Under the bonnet of a vacuum valve, a lever swings on a fixed pivot beside the stem. The bracket holds that pivot. Datum: the stem's axis at the bonnet's underside.

- Pivot: 21 mm to the left and 21 mm down, axis front to back, for an 8 mm pin whose clips sit 14.4 mm apart.
- Lever: 6 mm thick, centred on the stem's axis, with an eye of 7 mm radius; it swings through 84°.
- Stem: 24.9 mm diameter, sliding past. At assembly a guide bush is pushed up over it, past the bracket; on that side the bush has a flat, 14 mm from the axis.
- Bonnet: the bracket is welded to it and may be let in by 1.5 mm. A weld seam of 35 mm diameter round the stem must stay clear by 5 mm.
- Worst load, with the mechanism jammed: 4.6 kN towards the stem together with 2.3 kN away from the bonnet.
- Ultra-high vacuum, no trapped air. 800 a year.

An upright bracket 14 mm wide would stand on the bonnet from 14 to 28 mm off the stem's axis, right over the seam. This one leans 25° away, so at the bonnet's underside it begins 23.1 mm out and clears the seam by 5.6 mm. The foot is cut at the same slant to sit flat.

It is a fork milled from 304, which welds to the bonnet without trouble. The gap is 6.4 mm for the lever, and the two cheeks are 4 mm each, which makes up the 14.4 mm between the clips. The rounded end has a 7 mm radius and passes the stem by 1.5 mm. The guide bush needs all of that: its flat just grazes the rounded end, and the stem, which hangs free on its bellows until the bush is in, has to give way a little.

The throat ends 11.5 mm from the pivot, beyond the lever's eye. There the jammed load bends the cheeks with 3.2 kN × 11.5 mm over 261 mm³, or 140 MPa, plus 36 MPa of pull. That is 175 MPa; 304 yields at 205. The foot's welds are to be tested.

CAD program (FreeCAD, mm):

```python
"""Bracket. A fork along y with the pivot at the origin and z to the front.

It is drawn upright; in place it leans 25 degrees to the left, which keeps its foot clear of the weld seam round the stem.
"""

from math import cos, radians, sin
import FreeCAD as App
import Part
from FreeCAD import Vector

LINK_PIN_D = 8
BONNET_Z = 294
LUG_T = 6
PIVOT_Z = 273
EYE_R = 7
LINK_T = 4
BRACKET_LEAN = 25
BRACKET_THROAT = 11.5
BRACKET_SUNK = 1.5
FORK_GAP = LUG_T + 0.4
FORK_W = FORK_GAP + 2 * LINK_T


def polar(r, angle):
    return r * cos(radians(angle)), r * sin(radians(angle))


rise = BONNET_Z + BRACKET_SUNK - PIVOT_Z
nx, ny = polar(1, 90 - BRACKET_LEAN)  # normal of the slanted foot
z = -FORK_W / 2
eye_left = Vector(-EYE_R, 0, z)
eye_right = Vector(EYE_R, 0, z)
foot_right = Vector(EYE_R, (rise - EYE_R * nx) / ny, z)
foot_left = Vector(-EYE_R, (rise + EYE_R * nx) / ny, z)

profile = Part.Wire([
    Part.Arc(eye_left, Vector(0, -EYE_R, z), eye_right).toShape(),
    Part.makeLine(eye_right, foot_right),
    Part.makeLine(foot_right, foot_left),
    Part.makeLine(foot_left, eye_left),
])
bracket = Part.Face(profile).extrude(Vector(0, 0, FORK_W))

throat = Part.makeBox(3 * EYE_R, 2 * BRACKET_THROAT, FORK_GAP,
                      Vector(-1.5 * EYE_R, -BRACKET_THROAT, -FORK_GAP / 2))
pin_hole = Part.makeCylinder(LINK_PIN_D / 2, FORK_W + 2, Vector(0, 0, z - 1))
bracket = bracket.cut(throat).cut(pin_hole)

result = bracket
Part.show(result)
```
